- One of two equal halves that close round the balls of a bearing from both sides and keep them evenly spaced.
- Nine balls, 9.525 mm, on a 46 mm pitch circle. The halves meet in the plane of the ball centres, which is the datum.
- They can only be joined once the balls are in, and never come apart again.
- Inner ring 40.3 mm across, outer ring shoulder 52.4 mm; touch neither.
- Rubber seals begin 6.05 mm from the datum.
- The cage goes round at 0.4 of shaft speed, 600 rpm, carried by the balls; forces are small.
- Lithium grease, -15 to +80 °C.
- 100,000 halves a year.

Small forces and 100,000 halves a year point to thin strip from press tools. The half is 0.6 mm DC01: a flat ring with nine domed pockets pressed into it, trimmed to size and pierced afterwards, so forming does not pull the holes out of place.

The ring runs from 41.2 to 51.6 mm in diameter, which leaves 0.45 mm to the inner ring and 0.4 mm to the outer. Each pocket has 0.12 mm of play round its ball. The domes reach 5.48 mm from the datum, about 0.6 mm short of the seals.

Nine 1.6 mm holes, midway between the pockets, take 1.5 mm rivets. The pockets blend into the flat with a 1.2 mm radius, which strip of this thickness can follow. That leaves 2.9 mm of flat between neighbouring pockets, just enough for a 2.6 mm rivet head.

The model, in FreeCAD:

```python
"""Cage half."""

import FreeCAD as App
import Part
from FreeCAD import Vector
import math

BALLS, BALL_D, PITCH_D = 9, 9.525, 46
CAGE_BORE, CAGE_D, CAGE_T, CAGE_BEND, CAGE_PLAY = 41.2, 51.6, 0.6, 1.2, 0.12
RIVET_HOLE = 1.6


def polar(shape, start=0):
    """Copies of a shape, one for each ball, turned about the Z axis."""
    return [shape.rotated(Vector(0, 0, 0), Vector(0, 0, 1), start + i * 360 / BALLS) for i in range(BALLS)]


def pocket_edges(shape, z):
    """The circles around the pockets at height z."""
    return [e for e in shape.Edges
            if abs(e.CenterOfMass.z - z) < 1e-4 and e.Length < 2 * math.pi * BALL_D]


def cage_sheet(inner, outer):
    """A ring of strip with a spherical pocket for each ball."""
    r = BALL_D / 2 + CAGE_PLAY
    centre = Vector(PITCH_D / 2, 0, 0)
    up = Vector(0, 0, 1)

    sheet = Part.makeCylinder(outer + BALL_D, CAGE_T)
    domes = polar(Part.makeSphere(r + CAGE_T, centre, up, 0, 90, 360))
    sheet = sheet.fuse(domes).removeSplitter()
    sheet = sheet.makeFillet(CAGE_BEND, pocket_edges(sheet, CAGE_T))

    sheet = sheet.cut(polar(Part.makeSphere(r, centre)))
    sheet = sheet.makeFillet(CAGE_BEND + CAGE_T, pocket_edges(sheet, 0))

    base = Vector(0, 0, -BALL_D)
    sheet = sheet.common(Part.makeCylinder(outer, 2 * BALL_D, base))
    return sheet.cut(Part.makeCylinder(inner, 2 * BALL_D, base))


cage = cage_sheet(CAGE_BORE / 2, CAGE_D / 2)
rivet_hole = Part.makeCylinder(RIVET_HOLE / 2, 2 * BALL_D, Vector(PITCH_D / 2, 0, -BALL_D))
cage = cage.cut(polar(rivet_hole, 180 / BALLS))

result = cage
Part.show(result)
```
